The control box of a welding positioner either stands on the bench or hangs on the side of the machine. Three studs carry it there, and the welder hooks it on and off by hand. Distances are from the outer face of the machine's upright.

- Upright: 3 mm steel sheet, reachable from both sides. Its edge flanges stand 20 mm out, and the box must hang clear of them.
- Box wall: 1.2 mm sheet with keyholes. The entry is 11.5 mm across, the slot 7.5 mm wide.
- The studs form an L, 102 mm across and 130 mm high.
- Load: a 3 kg box, its centre of gravity 56 mm from the hung wall. One stud may have to take all of it.
- Needed: 3,000 a year.

The stud has to hold a thin wall well away from the upright and let it go again without tools. It is turned from 15 mm bright bar, whose drawn surface stays as the shank.

The shank is 38 mm long, which leaves 18 mm between the box and the upright's flanges. Its end is the shoulder that the wall rests against. Next comes a groove 2 mm wide with a 7 mm neck, for the 1.2 mm wall and its 7.5 mm slot. The 10 mm head passes the 11.5 mm entry and then laps the slot by 1.25 mm on each side. A 0.8 mm chamfer helps it find the hole.

If one stud takes everything, the neck bends under 30 N x 56 mm = 1.7 N m. On a 7 mm diameter that is about 50 MPa.

The foot has an M6 thread 14 mm deep, for a screw from inside the upright, so nothing is welded.

CAD program (build123d, mm):

```python
"""Hanger stud."""

from build123d import *

PITCH = {3: 0.5, 4: 0.7, 5: 0.8, 6: 1, 8: 1.25, 10: 1.5}
CORE = {3: 2.5, 4: 3.3, 5: 4.2, 6: 5, 8: 6.8, 10: 8.5}
STUD_D = 15
STUD_L = 38
STUD_NECK = 7
STUD_HEAD = 10
CUT = Mode.SUBTRACT


def outline(points):
    """A polygon; a third number rounds that corner."""
    with BuildSketch(mode=Mode.PRIVATE) as sketch:
        Polygon(*[p[:2] for p in points], align=None)
        for x, y, r in (p for p in points if len(p) == 3):
            fillet(sketch.vertices().sort_by_distance((x, y, 0))[0], r)
    return sketch.sketch


def rect(x0, y0, x1, y1, *r):
    return [(x0, y0, *r), (x1, y0, *r), (x1, y1, *r), (x0, y1, *r)]


def prism(shape, z0, z1, at=((0, 0),), on=Plane.XY, mode=Mode.ADD):
    with BuildSketch(on.offset(z0)) as sketch:
        with Locations(*at):
            add(outline(shape) if isinstance(shape, list) else shape)
    extrude(sketch.sketch, z1 - z0, dir=on.z_dir, mode=mode)


def boss(d, z0, z1, at=((0, 0),), on=Plane.XY, mode=Mode.ADD):
    prism(Face(Wire.make_circle(d / 2)), z0, z1, at, on, mode)


def hole(d, z0, z1, at=((0, 0),), on=Plane.XY):
    boss(d, z0, z1, at, on, CUT)


def tapped(d, z0, z1, at=((0, 0),), on=Plane.XY):
    """A blind thread from z0 to z1, drilled two pitches further."""
    hole(d, z0, z1, at, on)
    hole(CORE[d], z1, z1 + (2 if z1 > z0 else -2) * PITCH[d], at, on)


def turned(profile, mode=Mode.ADD):
    revolve(Plane.XZ * outline(profile), Axis.Z, mode=mode)


THREAD_DEEP = {6: 14, 8: 18}  # depth by thread size; the stud's is M6
STUD_GROOVE, STUD_TIP = 2, 7

with BuildPart() as stud:
    for d, length in ((STUD_D, STUD_L), (STUD_HEAD, STUD_L + STUD_TIP)):
        boss(d, 0, length)
        chamfer(stud.edges().sort_by(Axis.Z)[-1], 0.8)
    turned(rect(STUD_NECK / 2, STUD_L, STUD_D, STUD_L + STUD_GROOVE), CUT)  # takes a keyhole of the box
    tapped(6, 0, THREAD_DEEP[6])

result = stud.part
```
